On a divider's M3 adjusting screw, this piece sits between a swivelling post and the thumb nut, and passes up to 29 N from one to the other in scribing. The nut turns against it. The post is a 6 mm round pillar, 6 mm high, standing on a leg, with its top edge rounded by 0.5 mm. The screw passes through a 3.1 mm cross hole at mid-height, 3 mm above the leg's face. The nut's bearing face is 5.6 mm across; its 10.6 mm rim begins 4.3 mm further out. The leg's edge is 3.5 mm from the post's axis, and the leg turns up to 31° under the screw. Workshop oil and damp are normal, and 20,000 a year are wanted.

It is a short cone turned from free-cutting steel 11SMnPb30, drilled 3.1 mm to slide on the screw, parted off and blackened.

The small end, 4.9 mm, faces the post. A flat face touches a round pillar along a line, and the cross hole takes away the middle of it. That leaves 0.9 mm of contact above and below the hole, all of it short of the pillar's rounded top edge. The large end is 5.5 mm, nearly the full bearing face of the nut, and still passes 0.25 mm above the leg.

The 4 mm length keeps the nut's rim away from the leg. With the leg turned 31°, the rim clears its edge by about 4.6 mm along the screw; with the nut straight on the post it would be 0.6 mm.

The model, in FreeCAD:

```python
"""Thrust washer."""

import FreeCAD as App
import Part
from FreeCAD import Vector

CLEAR_D = 3.1
WASHER_NOSE_D, WASHER_D, WASHER_L = 4.9, 5.5, 4

body = Part.makeCone(WASHER_NOSE_D / 2, WASHER_D / 2, WASHER_L)
bore = Part.makeCylinder(CLEAR_D / 2, WASHER_L)

result = body.cut(bore)
Part.show(result)
```
